Design the gas-tight body of a six-wheel sewer crawler, 300 a year. Positions run from the floor under the middle axles: x sideways, y rearward, z up, in mm. It carries 24 x 6 axle bearings at x = ±24.5 to ±30.5, y = 0 and ±98, z = 60, with 6 mm idler pins between them at y = ±49; two 22 mm motors at x = ±11.6, z = 60, with a 45 x 76 x 16 converter beneath and a 48 x 106 circuit board above; a 37 mm bevel wheel at y = -98 and another at y = 98, both at z = 60; a 51 mm square cover with the gas fill valve at y = -128, z = 73.5; an 8 x 25 locator coil at y = -107, which tolerates no metal above it; a 12 mm accessory bar on z = 105, y = 113; a 72 wide lift deck at z = 95, y = -82 to 106; a rear-view housing on z = 88, y = 120 to 140; and a 26 wide tether joint on 14 mm pins at y = 160, z = 60. It holds 1 bar, lies in sewage and must clear 15 mm steps.

So many seats and seal faces share this body that I mill it from one block of 6061 on all six sides and anodise it. Each group of parts gets its own opening. Motors and converter go into a 47 mm wide bay from below, the board into a well from above, and the gears into 5.5 mm deep rooms in the flanks. A 3.5 mm floor parts bay and well; behind y = 76 they join, which lets wires through. The 7 mm wall between bay and gears is just thick enough for a 6 mm bearing with a shoulder behind it. All seats of one gear train are bored in one set-up, so the 49 mm gear centres hold.

The bay's roof has round beds of 11.8 mm radius that take the motors' heat. Its corners have 8.5 mm radius, because the cutter must reach up to 55 mm deep. The belly stands 28 mm up, clear of the steps. The coil's pocket is open on top for a non-metal hood. At the tail, the floor and front wall of a 27 mm slot stop the tether joint's swing.

The part in CadQuery (millimetres):

```python
"""Hull."""

import math
import cadquery as cq

SIDES = (1, -1)
# Turns that point a place's z axis that way
LEFT, RIGHT, REAR, FRONT, DOWN = (0, 90, 0), (0, -90, 0), (-90, 0, 0), (90, 0, 0), (180, 0, 0)


class Screws:
    def __init__(self, kind, d, length, grip, places):
        self.kind = kind
        self.d = d
        self.length = length
        self.grip = grip  # from the screw's seat to the tapped face
        self.places = places


CSK = "ISO10642"
CAP = "ISO4762"


def sin(angle):
    return math.sin(math.radians(angle))


def cos(angle):
    return math.cos(math.radians(angle))


def at(x, y, z):
    return cq.Location((x, y, z))


def facing(way, x=0, y=0, z=0):
    """A place whose z axis points that way."""
    return cq.Location((x, y, z), way)


def ring_of(radius, count, z=0, start=0):
    return [cq.Location((0, 0, 0), (0, 0, start + k * 360 / count)) * at(radius, 0, z) for k in range(count)]


THREAD_PITCH = {1.6: 0.35, 2: 0.4, 2.5: 0.45, 3: 0.5, 4: 0.7, 5: 0.8, 6: 1, 8: 1.25}  # ISO 261
CLEARANCE = {1.6: 1.8, 2: 2.2, 2.5: 2.7, 3: 3.2, 4: 4.3, 5: 5.3}  # ISO 273, fine; medium for M1.6
DRILL_POINT = 0.3  # height of a 118 degree point, in diameters
RING_PRESS = 0.02
LEAD_IN = 0.4
AXLE_Z, AXLE_PITCH = 60, 98
HULL_X, BELLY_Z, HULL_TOP = 36, 28, 95
NOSE_Y, NOSE_BACK, NOSE_TOP, NOSE_CHAMFER = -128, -82, 107, 5.5
DECK_BACK = 106
DECK_TOP = 106
TAIL_Y, TAIL_TOP, TAIL_STEP = 120, 105, 88
SWIVEL_Y, LUG_R, SLOT_X, SLOT_Y, SLOT_Z = 160, 22, 13.5, 144.5, 43.9
LUG_FRONT, LUG_SLOPE = 151, 24
BAY_X, BAY_FRONT, BAY_BACK, BAY_TOP = 23.5, -117.5, 131, 72.5  # motor bay, open below
BEVEL_ROOM_Y, BEVEL_ROOM_TOP = 76, 83
BELLY_X, BELLY_T, BELLY_LAP = 33.2, 3, 4.5
WELL_X, WELL_FRONT, WELL_BACK, WELL_FLOOR = 25, -73.5, 94, 76  # board well, open above
WINDOW_Y, CLUTCH_LEAD_Y = 68.5, -52  # motor and clutch leads rise here
NOSE_PORT_Z, NOSE_COVER_W, NOSE_PORT_D, COVER_T = 73.5, 51, 39, 2.5
SONDE_Y = -107
SONDE_COVER_T = 10
SONDE_DUCT_Z = 88
SONDE_FLOOR = NOSE_TOP - SONDE_COVER_T
BAR_Y = 113
REAR_DUCT = (10, 127)
SWIVEL_DUCT_X = 20.5
DUCT_PLUG_D, DUCT_PLUG_SEAT = 10, 4
BEARING_D, BEARING_W = 24, 6  # 6901
BEARING_SEAT = BEARING_D - RING_PRESS
GEAR_X = 30.5
GEAR_COVER_X = 42
MODULE = 1
AXLE_TEETH = 48
IDLER_TEETH = 50
MOTOR_X = 11.6
CLUTCH_Y = -56
BED_R, BED_Z, BED_Y, BED_INNER_X = 11.8, 66, (-6, 54), 0.6  # each motor lies in a bed in the bay's roof
AXLES, IDLERS = (-AXLE_PITCH, 0, AXLE_PITCH), (-AXLE_PITCH / 2, AXLE_PITCH / 2)
HALVES = [at(0, 0, AXLE_Z), cq.Location((0, 0, AXLE_Z), (0, 0, 180))]  # the right drive is the left one, turned end for end
PIVOT = cq.Vector(0, 86, 117)  # of the lift's rear arm; the bolts of its blocks pass through the deck into the hull
BLOCK_TOP = 120
STANDOFF_STUD = 3
MAIN_HOLES = [(s * 20.5, t * 35) for s in SIDES for t in SIDES]
TRUNNION_D = 14
TRUNNION_ROOT_D = 15.5
TRUNNION_STEP = 17.7
DECK_SCREWS = Screws(CSK, 3, 16, DECK_TOP - HULL_TOP, [at(s * 31, -75 + 28 * k, DECK_TOP) for s in SIDES for k in range(5)])
BELLY_SCREWS = Screws(CSK, 2.5, 8, BELLY_T, [facing(DOWN, s * 28.3, (k - 3.5) * AXLE_PITCH / 3, BELLY_Z) for s in SIDES for k in range(8)])
GEAR_COVER_SCREWS = Screws(CSK, 3, 12, GEAR_COVER_X - HULL_X, [facing(LEFT, GEAR_COVER_X, s * y, t * z) for s in SIDES for t in SIDES for y, z in ((24.5, 26), (73.5, 26), (120, 23))])
NOSE_SCREWS = Screws(CSK, 2.5, 6, COVER_T, [facing(FRONT, s * 17, NOSE_Y, NOSE_PORT_Z + t * 17) for s in SIDES for t in SIDES])
SONDE_SCREWS = Screws(CSK, 2.5, 14, SONDE_COVER_T, [at(s * 14.5, SONDE_Y + t * 12, NOSE_TOP) for s in SIDES for t in SIDES])
PINION_HOUSINGS = [half * facing(FRONT, -MOTOR_X, CLUTCH_Y) for half in HALVES]
HOUSING_SCREWS = Screws(CSK, 2.5, 8, WELL_FLOOR - BAY_TOP, [facing(REAR, s * 9.2, WELL_FLOOR - AXLE_Z, z) for s in SIDES for z in (3, 13)])
BAR_SCREWS = Screws(CAP, 3, 12, 7, [at(s * 5, BAR_Y, TAIL_TOP + 7) for s in SIDES])
REAR_SCREWS = Screws(CAP, 3, 20, 15, [at(s * 26.5, 130, TAIL_STEP + 15) for s in SIDES])
TRUNNION_SCREWS = Screws(CSK, 2.5, 8, 3, ring_of(10.5, 3, HULL_X, 90))
TRUNNIONS = [facing(way, 0, SWIVEL_Y, AXLE_Z) for way in (LEFT, RIGHT)]
SWIVEL_DUCTS = [facing(REAR, s * SWIVEL_DUCT_X, SWIVEL_Y + LUG_R, AXLE_Z) for s in SIDES]
BLOCK_BOLTS = Screws(CAP, 3, 30, BLOCK_TOP - HULL_TOP, [at(s * 31.7, PIVOT.y + t * 15, BLOCK_TOP) for s in SIDES for t in SIDES])


def outline(*corners):
    """A polygon; a third number rounds that corner."""
    sketch = cq.Sketch().polygon([c[:2] for c in (*corners, corners[0])]).reset()
    for u, v, radius in (c for c in corners if len(c) == 3):
        sketch = sketch.vertices(cq.selectors.NearestToPointSelector((u, v, 0))).fillet(radius).reset()
    return sketch


def symmetric(*corners):
    """A polygon, from its half on the +u side."""
    return outline(*corners, *[(-c[0], *c[1:]) for c in reversed(corners)])


def pad(width, height, radius, u=0, v=0):
    return cq.Sketch().push([(u, v)]).rect(width, height).reset().vertices().fillet(radius).reset()


def panel(u0, u1, v0, v1, radius):
    return pad(u1 - u0, v1 - v0, radius, (u0 + u1) / 2, (v0 + v1) / 2)


def disc(d, u=0, v=0):
    return cq.Sketch().push([(u, v)]).circle(d / 2).reset()


def along_y(sketch, y0, y1):
    """Extrudes a sketch in (x, z)."""
    return cq.Workplane("XZ", origin=(0, y0, 0)).placeSketch(sketch).extrude(y0 - y1)


def along_z(sketch, z0, z1):
    """Extrudes a sketch in (x, y)."""
    return cq.Workplane("XY", origin=(0, 0, z0)).placeSketch(sketch).extrude(z1 - z0)


def turned(places, *corners):
    """Revolves corners (diameter, z) about z, at each place."""
    solid = cq.Workplane("XZ").polyline([(d / 2, z) for d, z in corners]).close().revolve(360, (0, 0, 0), (0, 1, 0)).val()
    return cq.Workplane("XY").newObject([solid.moved(place) for place in places])


def bored(places, *steps, lead=LEAD_IN):
    """A stepped hole with flat floors: (diameter, depth) from the mouth inward."""
    corners, top = [(0, 0), (steps[0][0] + 2 * lead, 0)][: 2 if lead else 1], lead
    for d, depth in steps:
        corners += [(d, -top), (d, -depth)]
        top = depth
    return turned(places, *corners, (0, -top))


def drilled(places, d, depth):
    return turned(places, (0, 0), (d, 0), (d, -depth), (0, -depth - DRILL_POINT * d))


def threaded(places, d, depth):
    """A blind tapped hole; the drill goes two pitches further than the tap."""
    core, floor = d - THREAD_PITCH[d], depth + 2 * THREAD_PITCH[d]
    return turned(places, (0, 0), (d, 0), (d, -depth), (core, -depth), (core, -floor), (0, -floor - DRILL_POINT * core))


def spread(screws, frames):
    return [frame * place for frame in frames for place in screws.places]


def tap_depth(screws):
    """A pitch and a half past the screw's tip."""
    return math.ceil(10 * (screws.length - screws.grip + 1.5 * THREAD_PITCH[screws.d]) + 0.1) / 10


def tapped(screws, frames=(cq.Location(),)):
    """The tapped holes for these screws."""
    return threaded([place * at(0, 0, -screws.grip) for place in spread(screws, frames)], screws.d, tap_depth(screws))


def countersink(d):
    """Across the mouth, for a head to ISO 10642."""
    return 2.24 * d + 0.04


def cleared(screws, frames):
    """The countersunk clearance holes for these screws."""
    d, wide = CLEARANCE[screws.d], countersink(screws.d)
    return turned(spread(screws, frames), (0, 0), (wide, 0), (d, (d - wide) / 2), (d, -screws.grip), (0, -screws.grip))


def gear_room():
    """The pocket round five gears, on the left"""
    plane = cq.Workplane("YZ", origin=(GEAR_X, 0, AXLE_Z))
    room = plane.rect(2 * AXLE_PITCH, 34).extrude(HULL_X - GEAR_X)
    for row, teeth in ((AXLES, AXLE_TEETH), (IDLERS, IDLER_TEETH)):
        gears = (
            cq.Workplane("YZ", origin=(GEAR_X, 0, AXLE_Z))
            .pushPoints([(y, 0) for y in row])
            .circle(MODULE * (teeth / 2 + 1) + 0.6)
            .extrude(HULL_X - GEAR_X)
        )
        room = room.union(gears)
    return room.edges("|X").filter(lambda e: abs(e.Center().z - AXLE_Z) > 1).fillet(6)


BAY = panel(-BAY_X, BAY_X, BAY_FRONT, BAY_BACK, 8.5)
DRIVE_ROOM = outline((-BAY_X, -SLOT_Y), (BAY_X, -SLOT_Y), (BAY_X, -BED_Y[1], 8.5), (BED_INNER_X, -BED_Y[1]), (BED_INNER_X, BED_Y[0], 8.5), (-BAY_X, BED_Y[0], 8.5))
BELLY = panel(-BELLY_X, BELLY_X, BAY_FRONT - BELLY_LAP, BAY_BACK + BELLY_LAP, 6)
WELL = outline((-WELL_X, WELL_FRONT, 6), (WELL_X, WELL_FRONT, 6), (WELL_X, 76, 5), (30.3, 82, 4), (30.3, WELL_BACK, 6), (-WELL_X, WELL_BACK, 6))
NOSE_COVER = pad(NOSE_COVER_W, NOSE_COVER_W, 15, v=NOSE_PORT_Z)
NOSE_PORT = disc(NOSE_PORT_D, v=NOSE_PORT_Z)
SONDE_COVER = pad(48, 35, 13, v=SONDE_Y)

lug_top, lug_foot = [(SWIVEL_Y + LUG_R * sin(LUG_SLOPE), AXLE_Z + s * LUG_R * cos(LUG_SLOPE)) for s in (1, -1)]
hull = (
    cq.Workplane("YZ", origin=(-HULL_X, 0, 0))
    .polyline([
        lug_foot, (141, BELLY_Z), (NOSE_Y + 5, BELLY_Z), (NOSE_Y, BELLY_Z + 5), (NOSE_Y, NOSE_TOP - 1), (NOSE_Y + 1, NOSE_TOP), (NOSE_BACK, NOSE_TOP), (NOSE_BACK, HULL_TOP),
        (DECK_BACK + 0.2, HULL_TOP), (DECK_BACK + 0.2, TAIL_TOP), (TAIL_Y, TAIL_TOP), (TAIL_Y, TAIL_STEP), (LUG_FRONT, TAIL_STEP), lug_top,
    ])
    .threePointArc((SWIVEL_Y + LUG_R, AXLE_Z), lug_foot)
    .close()
    .extrude(2 * HULL_X)
    .intersect(along_y(symmetric((HULL_X + 1, 0), (HULL_X + 1, NOSE_TOP - NOSE_CHAMFER - 1), (HULL_X - NOSE_CHAMFER - 1, NOSE_TOP + 1)), NOSE_Y - 1, SWIVEL_Y + LUG_R + 1))
    .intersect(along_z(symmetric((HULL_X - 2, NOSE_Y - 1), (HULL_X + 1, NOSE_Y + 2), (HULL_X + 1, SWIVEL_Y + LUG_R + 1)), 0, NOSE_TOP + 1))
)

# Motor bay, from below
hull = hull.cut(along_z(BELLY, BELLY_Z, BELLY_Z + BELLY_T)).cut(along_z(BAY, BELLY_Z, BED_Z))
for s in SIDES:
    drive_room = along_z(DRIVE_ROOM, BED_Z, BAY_TOP).rotate((0, 0, 0), (0, 0, 1), 90 - 90 * s)
    hull = hull.cut(drive_room.intersect(along_z(BAY, BED_Z, BAY_TOP)))
    hull = hull.cut(along_y(disc(2 * BED_R, s * MOTOR_X, AXLE_Z), -BEVEL_ROOM_Y, BEVEL_ROOM_Y))
hull = (
    hull.cut(along_z(panel(-BAY_X, BAY_X, BAY_FRONT, -BEVEL_ROOM_Y, 8.5), BAY_TOP, BEVEL_ROOM_TOP))
    .cut(along_z(panel(-BAY_X, BAY_X, BEVEL_ROOM_Y, BAY_BACK, 8.5), BAY_TOP, BEVEL_ROOM_TOP))
    .cut(tapped(BELLY_SCREWS))
)

# Board well, from above
hull = (
    hull.cut(along_z(WELL, TAIL_STEP, HULL_TOP))
    .cut(along_z(panel(-WELL_X, WELL_X, WELL_FRONT, WELL_BACK, 6), WELL_FLOOR, HULL_TOP))
)
for s in SIDES:
    hull = (
        hull.cut(along_z(pad(17, 9, 4.2, -s * MOTOR_X, s * WINDOW_Y), BAY_TOP, WELL_FLOOR))
        .cut(along_z(disc(8, -s * MOTOR_X, s * CLUTCH_LEAD_Y), BAY_TOP, WELL_FLOOR))
    )
hull = (
    hull.cut(cleared(HOUSING_SCREWS, PINION_HOUSINGS))
    .cut(threaded([at(x, y, WELL_FLOOR) for x, y in MAIN_HOLES], 2.5, STANDOFF_STUD + 0.8))
    .cut(tapped(DECK_SCREWS))
    .cut(tapped(BLOCK_BOLTS))
)

# Gear rooms, from the sides
left_room = gear_room()
hull = (
    hull.cut(left_room)
    .cut(left_room.mirror("YZ"))
    .cut(bored([half * facing(LEFT, GEAR_X, y) for half in HALVES for y in AXLES], (BEARING_SEAT, BEARING_W), (20, GEAR_X - BAY_X)))
    .cut(bored([half * facing(LEFT, GEAR_X, y) for half in HALVES for y in IDLERS], (6, GEAR_X - BAY_X)))
    .cut(tapped(GEAR_COVER_SCREWS, HALVES))
)

# Nose: fill port in front, locator coil on top
hull = (
    hull.cut(along_y(NOSE_COVER, NOSE_Y, NOSE_Y + COVER_T))
    .cut(along_y(NOSE_PORT, NOSE_Y, NOSE_Y + COVER_T + 3))
    .cut(along_z(SONDE_COVER, SONDE_FLOOR, NOSE_TOP))
    .cut(along_z(disc(10, 0, SONDE_Y), SONDE_DUCT_Z - 2.5, SONDE_FLOOR))
    .cut(drilled([facing(FRONT, 0, NOSE_Y, SONDE_DUCT_Z)], 4, WELL_FRONT - NOSE_Y + 1))
    .cut(tapped(NOSE_SCREWS))
    .cut(tapped(SONDE_SCREWS))
)

# Tail: the slot's floor and front wall stop the swivel
hull = (
    hull.cut(along_z(panel(-SLOT_X, SLOT_X, SLOT_Y, SWIVEL_Y + 40, 5.2), SLOT_Z, TAIL_STEP))
    .cut(bored([place * at(0, 0, HULL_X) for place in TRUNNIONS], (28.2, 3), lead=0))
    .cut(bored([place * at(0, 0, HULL_X - 3) for place in TRUNNIONS], (TRUNNION_ROOT_D, HULL_X - 3 - TRUNNION_STEP), lead=0.6))
    .cut(bored([place * at(0, 0, TRUNNION_STEP) for place in TRUNNIONS], (TRUNNION_D, TRUNNION_STEP - SLOT_X), lead=0.6))
    .cut(tapped(TRUNNION_SCREWS, TRUNNIONS))
    .cut(bored(SWIVEL_DUCTS, (DUCT_PLUG_D + 0.5, DUCT_PLUG_SEAT), (6, DUCT_PLUG_SEAT + 7.7), lead=0))
    .cut(drilled(SWIVEL_DUCTS, 5, 60))
    .cut(bored([at(*REAR_DUCT, TAIL_STEP)], (6, TAIL_STEP - BEVEL_ROOM_TOP), lead=0))
    .cut(tapped(REAR_SCREWS))
    .cut(tapped(BAR_SCREWS))
)

result = hull
```
